Along each side of a belt unit, three M5 × 20 cap screws, 42 mm apart, hold an 8 mm aluminium plate to a back plate that is threaded through its full 10 mm. This part lies under the three heads, which are 8.5 mm across, and keeps them from pressing into the aluminium; each screw pulls with about 5 kN. The screws' line runs 5 mm from the plate's edge and 8 mm from a guard on the other side, and the plate is 137 mm high there. With two in each module, the yearly need is 300, for indoor use.

An M5 head over a 5.5 mm hole bears on only 33 mm², so 5 kN would press on the aluminium with about 150 MPa. A steel strip 2 mm thick spreads that to roughly 78 mm² and 64 MPa. One strip for three screws is also quicker to place than three washers.

The thickness suits the screw: 2 mm of strip, 8 mm of plate and 10 mm of thread use the 20 mm length exactly, and the tip ends flush.

I laser cut the strip from DC01 sheet, 112 × 9 mm, and blacken it against rust. The 9 mm width covers the heads and stays 0.5 mm inside the plate's edge. The three 5.5 mm holes leave 1.75 mm at each side, which is enough because the strip is only pressed, not pulled. The corners have a 1 mm radius.

The model, in CadQuery:

```python
"""Clamp strip."""

import cadquery as cq

CLEAR = {3: 3.4, 4: 4.5, 5: 5.5, 6: 6.6, 8: 9}
STRIP_L = 112
STRIP_W = 9
STRIP_T = 2
STRIP_HOLES = (-42, 0, 42)

length = STRIP_L
width = STRIP_W
holes = STRIP_HOLES
size = 5

result = (
    cq.Workplane("XY")
    .box(length, width, STRIP_T, centered=(True, True, False))
    .edges("|Z")
    .fillet(1)
    .faces(">Z")
    .workplane(origin=(0, 0, STRIP_T))
    .pushPoints([(x, 0) for x in holes])
    .hole(CLEAR[size])
)
```
